Lower half of a robot vacuum's drive gearbox, which also carries the steering turret. Datum: turret axis at the floor, x back, y right, z up.

- Stands at z 20 on the rim of a 34 mm well and on posts at (21.5, -8), (-19, -13) and (6.5, 30), for 2.6 mm screws.
- The turret swivels below z 20 on a 6.12 mm bore reaching down to z 13.9; up to 52 N upward at rest.
- Main shaft on the axis: 3 mm from z 13.65 to 22.25, bevel gear below, spur gear above; 150 rpm, 10 N sideways.
- Second shaft at (8.62, 6): 2 mm, foot at z 20.1, gear from z 22.2.
- Motor along x at y 14.5, z 33: 20.1 mm across, 15.1 over its level flats, from x 0 to -25; nose 6.15, tail 10 mm.
- The upper half meets it at z 33, with 2.2 mm screws at (-14.6, -3) and (11.5, 23.6).
- 200,000 a year.

Shafts, motor and turret must share one alignment, so one ABS moulding locates them all. A hollow pivot, 6 mm across, hangs 6.3 mm below the floor. The turret swivels on its outside and the main shaft turns inside it. Its end at z 13.7 leaves 0.05 mm above the bevel gear.

The main shaft's bore is 3.12 mm and runs 8.4 mm, up into a boss. If it took the whole side force, the mean pressure would be 10/(3 x 8.4) = 0.4 MPa, acceptable for greased ABS at 150 rpm, though wear needs a life test. The second shaft has a 2.15 mm bore.

A ring 33.8 mm across drops into the 34 mm well and centres the case before the screws go in through three flat feet. The motor lies on two thin bearers, with half-round seats for its nose and tail, so it drops in from above. Walls are 1.2 mm. Every opening can be drawn along z, so the mould needs no slide. An unbroken ring would overlap the mouth of the recess under the screw boss at (-14.6, -3) by 0.4 mm and trap its core pin, so the ring has a 3 mm gap there; the rest of it still centres the case.

The part in CadQuery (millimetres):

```python
"""Gearbox case. The lower half: it roofs the turret well and carries the turret's pivot. Here x counts from the robot's centre, so the turret's axis is at x = -57."""

import math
import cadquery as cq

WALL, THIN, RIB = 1.2, 1.0, 0.9
DRAFT = 0.7
FINE_DRAFT = 0.55
LEAD_IN = 0.3
BLEND = WALL / 2
BIG_CLEAR = 2.9
SMALL_PILOT = 1.75
SMALL_BOSS = 4.4
MOTOR_D = 20.1
MOTOR_FLAT = 15.1
MOTOR_L = 25
MOTOR_NOSE = (6.15, 1.7)
MOTOR_TAIL = (10, 2.3)
RUN_D = 2.15
JOURNAL_D = 3
RUN_PLAY = 0.12
SEAT_CHAMFER = 0.15
MODULE = 0.5
WORM_TEETH = 24
PINION_TEETH = 12
MAIN_TEETH = 30
PULLEY_TEETH = 24
TURRET_X = -57
TURRET_WELL = 34
PIVOT_D = 6
PIVOT_Z = 13.7
CASE_FLOOR = 20
SPLIT_Z = 33
SEAT_Z = 22.1
WORM_D = 5
PULLEY_Y = MODULE * PULLEY_TEETH / 2
PULLEY_X = TURRET_X + math.sqrt((MODULE * (PINION_TEETH + MAIN_TEETH) / 2) ** 2 - PULLEY_Y**2)
MOTOR_X, MOTOR_Y = TURRET_X, PULLEY_Y + (MODULE * WORM_TEETH + WORM_D) / 2
GEARBOX_FEET, FOOT_T = [(-35.5, -8), (-76, -13), (-50.5, 30)], 1.8
GEARBOX_SCREWS = [(-71.6, -3), (-45.5, 23.6)]


def lean(height, angle=DRAFT):
    return height * math.tan(math.radians(angle))


def pad(x0, x1, y0, y1, corner):
    """A rectangular outline, rounded at all corners but the one at x0, y1."""
    outline = cq.Sketch().push([((x0 + x1) / 2, (y0 + y1) / 2)]).rect(x1 - x0, y1 - y0).reset()
    return outline.vertices("<Y or >X").fillet(corner).reset()


def link(a, b, width, z):
    """A round-ended strap from a to b, drawn at z."""
    return cq.Workplane("XY", origin=((a[0] + b[0]) / 2, (a[1] + b[1]) / 2, z)).slot2D(
        math.dist(a, b) + width, width, math.degrees(math.atan2(b[1] - a[1], b[0] - a[0]))
    )


def post(at, d, z0, z1, angle=DRAFT):
    """A round boss or core, d across at z0, with draft toward z1."""
    return turned(at, (0, z0), (d / 2, z0), (d / 2 - lean(abs(z1 - z0), angle), z1), (0, z1))


def turned(at, *points):
    """A section of (radius, z) points, revolved about the upright axis through at."""
    return cq.Workplane("XZ", origin=(at[0], at[1], 0)).polyline(points).close().revolve(360, (0, 0), (0, 1))


def hole(at, d, z0, z1, lead_in=LEAD_IN):
    """The core of a hole from its chamfered mouth at z0 to z1."""
    way = math.copysign(lead_in, z1 - z0)
    return turned(at, (0, z0), (d / 2 + lead_in, z0), (d / 2, z0 + way), (d / 2, z1), (0, z1))


def pilot(at, d, z0, z1):
    """The core of a tapping screw's pilot hole, with a lead-in and draft."""
    way = math.copysign(LEAD_IN, z1 - z0)
    return turned(
        at, (0, z0), (d / 2 + LEAD_IN, z0), (d / 2, z0 + way), (d / 2 - lean(abs(z1 - z0), FINE_DRAFT), z1), (0, z1)
    )


def rod(x, y, z, d, length):
    """A level cylinder along x, centred on the given point."""
    return cq.Workplane("YZ", origin=(x, y, z)).circle(d / 2).extrude(length / 2, both=True)


def gearbox_block(grow, z0, z1):
    """The gear chamber and the motor bay beside it, outlined at z0 and narrowing toward z1."""
    front, back, left, right = TURRET_X - 11 - grow, PULLEY_X + 9 + grow, -11.5 - grow, MOTOR_Y + 5.5 + grow
    tail, nose = MOTOR_X - MOTOR_L - WALL - 0.15 - grow, MOTOR_X + WALL + grow
    near, far = MOTOR_Y - MOTOR_D / 2 - WALL - 0.2 - grow, MOTOR_Y + MOTOR_D / 2 + WALL + 0.2 + grow
    plane = cq.Workplane("XY", origin=(0, 0, z0))
    chamber = plane.placeSketch(pad(front, back, left, right, 4.5 + grow)).extrude(z1 - z0, taper=FINE_DRAFT)
    bay = (
        cq.Workplane("XY", origin=((tail + nose) / 2, (near + far) / 2, z0))
        .rect(nose - tail, far - near)
        .extrude(z1 - z0, taper=FINE_DRAFT)
    )
    return chamber.union(bay)


floor, motor_under = CASE_FLOOR + WALL, SPLIT_Z - MOTOR_FLAT / 2
turret = (TURRET_X, 0)
case = post(turret, TURRET_WELL + 2 * WALL, CASE_FLOOR, floor, 0)
for foot in GEARBOX_FEET:
    case = case.union(link(turret, foot, 6.5, CASE_FLOOR).extrude(FOOT_T))
case = case.union(gearbox_block(lean(SPLIT_Z - CASE_FLOOR, FINE_DRAFT), CASE_FLOOR, SPLIT_Z))
rib_height = SPLIT_Z - 1 - floor
rib_foot = RIB + 2 * lean(rib_height, FINE_DRAFT)
for x, y in GEARBOX_SCREWS:
    toward = cq.Vector(x, y) + cq.Vector(PULLEY_X - 6 - x, 6 - y).normalized() * 4.6
    case = case.union(link((x, y), (toward.x, toward.y), 7, CASE_FLOOR).extrude(WALL))
    case = case.union(link((x, y), (toward.x, toward.y), rib_foot, floor).extrude(rib_height, taper=FINE_DRAFT))
for screw in GEARBOX_SCREWS:
    case = (
        case.union(post(screw, SMALL_BOSS, SPLIT_Z + 1, floor, -FINE_DRAFT))
        .cut(pilot(screw, SMALL_PILOT, SPLIT_Z + 1, SPLIT_Z - 4.8))
        .cut(pilot(screw, 2.2, CASE_FLOOR, SPLIT_Z - 4.8 - WALL))
    )
case = case.cut(gearbox_block(-WALL, SPLIT_Z, floor).faces("<Z").edges().fillet(BLEND))

# motor cradle: two bearers, a bulkhead for its nose and a notch for its tail
spread = 2 * lean(motor_under - floor)
for x in (MOTOR_X - 13, MOTOR_X - 21):
    case = case.union(
        cq.Workplane("XY", origin=(x, MOTOR_Y, floor))
        .rect(RIB + spread, MOTOR_D + 1 + spread)
        .extrude(motor_under - floor, taper=DRAFT)
    )
case = case.union(
    cq.Workplane("XY", origin=(MOTOR_X + WALL / 2, MOTOR_Y + 0.5, floor))
    .rect(WALL, 11)
    .extrude(SPLIT_Z - floor, taper=FINE_DRAFT)
)
case = case.cut(rod(MOTOR_X + 0.5, MOTOR_Y, SPLIT_Z, MOTOR_NOSE[0] + 0.1, 2))
case = case.cut(rod(MOTOR_X - MOTOR_L - 1, MOTOR_Y, SPLIT_Z, MOTOR_TAIL[0] + 0.1, 3))

# spigot in the well, turret pivot, shaft bearings
r = TURRET_WELL / 2 - 0.1
case = case.union(
    turned(
        turret,
        (r - THIN, CASE_FLOOR),
        (r, CASE_FLOOR),
        (r, CASE_FLOOR - 0.9),
        (r - LEAD_IN, CASE_FLOOR - 1.2),
        (r - THIN, CASE_FLOOR - 1.2),
    )
)
# a gap in the spigot lets out the core pin of the recess under the first screw boss
x, y = GEARBOX_SCREWS[0][0] - TURRET_X, GEARBOX_SCREWS[0][1]
case = case.cut(
    link((TURRET_X + x, y), (TURRET_X + 1.3 * x, 1.3 * y), 3, CASE_FLOOR - 2).extrude(2, taper=DRAFT)
)
case = (
    case.union(post(turret, PIVOT_D, CASE_FLOOR, PIVOT_Z, FINE_DRAFT))
    .union(post(turret, JOURNAL_D + 2 * WALL, floor, SEAT_Z, 0))
    .cut(hole(turret, JOURNAL_D + RUN_PLAY, SEAT_Z, PIVOT_Z, SEAT_CHAMFER))
)
pulley = (PULLEY_X, PULLEY_Y)
case = case.union(post(pulley, 4.4, floor, SEAT_Z, 0)).cut(hole(pulley, RUN_D, SEAT_Z, CASE_FLOOR))
for foot in GEARBOX_FEET:
    case = case.cut(post(foot, BIG_CLEAR, CASE_FLOOR + FOOT_T, CASE_FLOOR, 0))

result = case
```
